Pinion on the motor that turns a robot on its base; 200 a year. Datum: the motor's flange face, distances along the shaft.

- Shaft 35 mm, from a collar at 6 to its end at 79, with a 10 mm key standing 3 mm proud. An M12 end screw with a 44 mm washer clamps the pinion.
- It drives a 90-tooth spur gear, module 2.5, 20°, 25 mm wide, lying from 53 to 78, at 145 mm centres.
- Torque: 80 N·m peak, at up to 2,000 rpm, in both directions, in grease.
- It goes in with the motor through a 74 mm hole.
- The workshop can't grind teeth, yet the flanks must be hard and true.

The centres fix the count: 2 × 145 ÷ 2.5 - 90 = 26 teeth. The tip circle is 70 mm, so it passes the 74 mm hole with 2 mm to spare all round.

Without tooth grinding, a quench would leave distortion that nothing removes. I hob the teeth to size in tempered 42CrMo4 and nitrocarburise afterwards, which hardens the flanks with little distortion. Peak tooth force is 80 ÷ 0.0325 = 2,460 N, about 115 MPa at the root.

The weak point of a small pinion is the metal over its keyway. Here 8.0 mm remain below the tooth roots, 1.4 tooth depths.

The teeth are 30 mm long, 2 and 3 mm beyond the gear at its two ends, so small axial errors don't narrow the contact. A 56 mm hub reaches back to the shaft's collar. The other end stands 2 mm past the shaft, so the washer clamps the pinion and not the shaft.

CAD program (build123d, mm):

```python
"""A1 pinion. Both gears are hobbed to size in tempered steel, and then nitrocarburised: there is no quench, so the flanks stay true."""

import math
from typing import NamedTuple
from build123d import *

LEAD = 1  # lead-in chamfer of seats and spigots


def polar(r, angle):
    return r * math.cos(math.radians(angle)), r * math.sin(math.radians(angle))


def ring(circle, count, start=0):
    return tuple(polar(circle / 2, start + 360 * k / count) for k in range(count))


class Motor(NamedTuple):
    """Servo motor with brake and encoder. z = 0 is the flange's face; the shaft points to -z, the socket to +x."""
    size: float
    length: float
    pilot: float
    circle: float
    screw: int
    flange: float
    shaft: float
    reach: float  # of the shaft
    key: float
    end_screw: int
    hub: float  # of a gear that runs in a lip seal; this pinion doesn't, and its hub is PINION_HUB
    seal: tuple  # outside, width, depth of its seat's floor under the flange
    socket: float  # z of the socket
    ties: tuple  # the bosses along the brake

    @property
    def rear(self):
        """z of the brake's end."""
        return round(0.885 * self.length)


A2_MOTOR = Motor(180, 440, 114.3, 200, 12, 18, 35, 79, 10, 12, 60, (80, 8, 80), 245, ring(174, 4, 28))
MAIN_MOTOR = A2_MOTOR._replace(length=395)
SHAFT_COLLAR = 6
KEY_HEIGHT = 3
GEAR_MODULE = 2.5
PINION_TEETH = 26
GEAR_WIDTH = 25
BACKLASH = 0.1


def up(z, x=0, y=0):
    return Plane((x, y, z), x_dir=(1, 0, 0), z_dir=(0, 0, 1))


def outline(*corners, bevel=False):
    """A face through corners (u, v) or (u, v, radius); with bevel, each rounding is its chord."""
    points, runs = [Vector(c[0], c[1]) for c in corners], []
    for k, (corner, p) in enumerate(zip(corners, points)):
        if len(corner) == 2:
            runs.append((p,))
            continue
        a, b = (points[k - 1] - p).normalized(), (points[(k + 1) % len(points)] - p).normalized()
        half, r = math.acos(a.dot(b)) / 2, corner[2]
        runs.append((p + a * (r / math.tan(half)), p + (a + b).normalized() * (r / math.sin(half) - r), p + b * (r / math.tan(half))))
    edges = []
    for before, run in zip(runs[-1:] + runs, runs):
        if (run[0] - before[-1]).length > 1e-6:
            edges.append(Edge.make_line(before[-1], run[0]))
        if len(run) == 3:
            edges.append(Edge.make_line(run[0], run[2]) if bevel else Edge.make_three_point_arc(*run))
    face = Face(Wire(edges))
    return face if face.normal_at().Z > 0 else -face


def oblong(u0, u1, v0, v1, r=0):
    return outline(*[(u, v, r) if r else (u, v) for u, v in ((u0, v0), (u1, v0), (u1, v1), (u0, v1))])


def discs(d, *places):
    return [Face(Wire.make_circle(d / 2, up(0, *p))) for p in places or [(0, 0)]]


def pad(plane, sketch, amount, mode=Mode.ADD, edge=0, draft=0):
    """Extrudes a sketch from a plane, in the part that is being built; edge rounds the far rim, and draft narrows it."""
    faces = sketch if isinstance(sketch, list) else sketch.faces()
    if not edge and not draft:
        return extrude([plane * f for f in faces], amount=abs(amount), dir=plane.z_dir * math.copysign(1, amount), mode=mode)
    solids = [Solid.extrude(f, (0, 0, amount)) for f in faces]
    solids = [plane * (s.draft(s.faces().sort_by(Axis.Z)[1:-1], Plane.XY, math.copysign(draft, amount)) if draft else s) for s in solids]
    return add([s.fillet(edge, s.faces().sort_by(Axis(plane.origin, plane.z_dir * amount))[-1].edges()) if edge else s for s in solids], mode=mode)


def pocket(plane, sketch, amount, edge=0, draft=0):
    return pad(plane, sketch, amount, Mode.SUBTRACT, edge, draft)


def spin(plane, profile, mode=Mode.ADD, bevel=False):
    """Revolves corners (radius, height) about a plane's normal, in the part that is being built."""
    section = Plane(plane.origin, x_dir=plane.x_dir, z_dir=-plane.y_dir) * outline(*profile, bevel=bevel)
    return revolve(section, Axis(plane.origin, plane.z_dir), mode=mode)


def teeth(count):
    """Outline of a spur gear of 20 degrees, with a tooth on +x."""
    pitch = GEAR_MODULE * count / 2
    base, tip, root = pitch * math.cos(math.radians(20)), pitch + GEAR_MODULE, pitch - 1.25 * GEAR_MODULE

    def half(r):
        involute = [math.tan(a) - a for a in (math.radians(20), math.acos(min(base / r, 1)))]
        return math.degrees((math.pi * GEAR_MODULE / 2 - BACKLASH) / (2 * pitch) + involute[0] - involute[1])

    radii, edges = [root + (tip - root) * k / 6 for k in range(7)], []
    for k in range(count):
        middle = 360 * k / count
        edges += [Edge.make_spline([Vector(*polar(r, middle + side * half(r))) for r in radii]) for side in (-1, 1)]
        edges.append(Edge.make_three_point_arc(*[polar(tip, middle + side * half(tip)) for side in (-1, 0, 1)]))
        edges.append(Edge.make_three_point_arc(*[polar(root, middle + a) for a in (half(root), 180 / count, 360 / count - half(root))]))
    return Face(Wire(edges))


def keyed_bore(motor):
    return discs(motor.shaft)[0] + oblong(0, motor.shaft / 2 + KEY_HEIGHT + 0.3, -motor.key / 2, motor.key / 2)


PINION_END, PINION_WIDTH, PINION_HUB = -MAIN_MOTOR.reach - 2, GEAR_WIDTH + 5, 56

with BuildPart() as pinion:
    pad(up(PINION_END), teeth(PINION_TEETH), PINION_WIDTH)
    pad(up(PINION_END), discs(PINION_HUB), -PINION_END - SHAFT_COLLAR)
    pocket(Plane.XY, keyed_bore(MAIN_MOTOR), PINION_END)
    spin(up(-SHAFT_COLLAR), [(0, 0), (MAIN_MOTOR.shaft / 2 + LEAD, 0), (MAIN_MOTOR.shaft / 2, -LEAD), (0, -LEAD)], Mode.SUBTRACT)

result = pinion.part
```
